This part joins a gear motor to the platform of a small crank press and carries the crank's bearings. Take the platform's rear face as datum, with distances running back from it.

The crank's 20 mm journal reaches back 31 mm. On it sit a 6004 bearing (42 × 12) from 0 to 12, a spacer, and a 6904 (37 × 9) from 19 to 28. The platform has a 38 mm hole on the crank's axis, so its rim can hold the 6004.

The gearhead's face is 80 mm square with four M5 threads at ±33.2 mm from its centre. A boss, 34 mm across and 3 mm high, stands 15 mm above that centre, in line with the crank. It must not touch the journal. The motor's shaft has only 0.1 mm of float in the crank.

The press pushes with 500 N, 30 mm in front of the datum. Yearly need: 2,000.

With only 0.1 mm of float, both bearings and the motor's boss must share one axis. The three seats therefore step down from the platform side: 42 mm to a depth of 12, 37 mm to 31 and 34 mm right through. One set-up bores them all.

The 42 mm seat is exactly as deep as the 6004, which is held between its shoulder and the platform's rim. The 6904 is free to move along its seat, so warmth cannot load the pair.

The length is 35 mm: 31 for the journal, 3 for the boss and 1 between them.

The bearing centres are 17.5 mm apart and the load acts 36 mm ahead of the first, so they carry 1,530 N and 1,030 N. Aluminium 6061, sawn from 80 mm square bar, takes this easily; the thinnest wall, above the large seat, is 4 mm. Four 5.5 mm holes let the motor's screws through.

The part in FreeCAD (millimetres):

```python
"""Bearing housing. z = 0 is the face on the motor; the front, at z = 35, lies on the platform's rear face, and +y is up."""

import FreeCAD as App
import Part
from FreeCAD import Vector

SIDES = (-1, 1)
CLEAR = {3: 3.4, 4: 4.5, 5: 5.5, 6: 6.6}
MOTOR_OFFSET = 15
MOTOR_BOLT = 33.2
MOTOR_W = 80
MOTOR_BOSS = 34
FRONT_D = 42
FRONT_W = 12
REAR_D = 37
HOUSING_L, PILOT_L = 35, 4
HOUSING_SEATS = ((MOTOR_BOSS, HOUSING_L), (REAR_D, HOUSING_L - PILOT_L), (FRONT_D, FRONT_W))  # H7, bored in line to these depths from the front

MOTOR_BOLTS = [(x * MOTOR_BOLT, y * MOTOR_BOLT) for x in SIDES for y in SIDES]

result = Part.makeBox(MOTOR_W, MOTOR_W, HOUSING_L, Vector(-MOTOR_W / 2, -MOTOR_W / 2, 0))

for d, depth in HOUSING_SEATS:
    result = result.cut(Part.makeCylinder(d / 2, depth, Vector(0, MOTOR_OFFSET, HOUSING_L - depth)))

for x, y in MOTOR_BOLTS:
    result = result.cut(Part.makeCylinder(CLEAR[5] / 2, HOUSING_L, Vector(x, y, 0)))

Part.show(result)
```
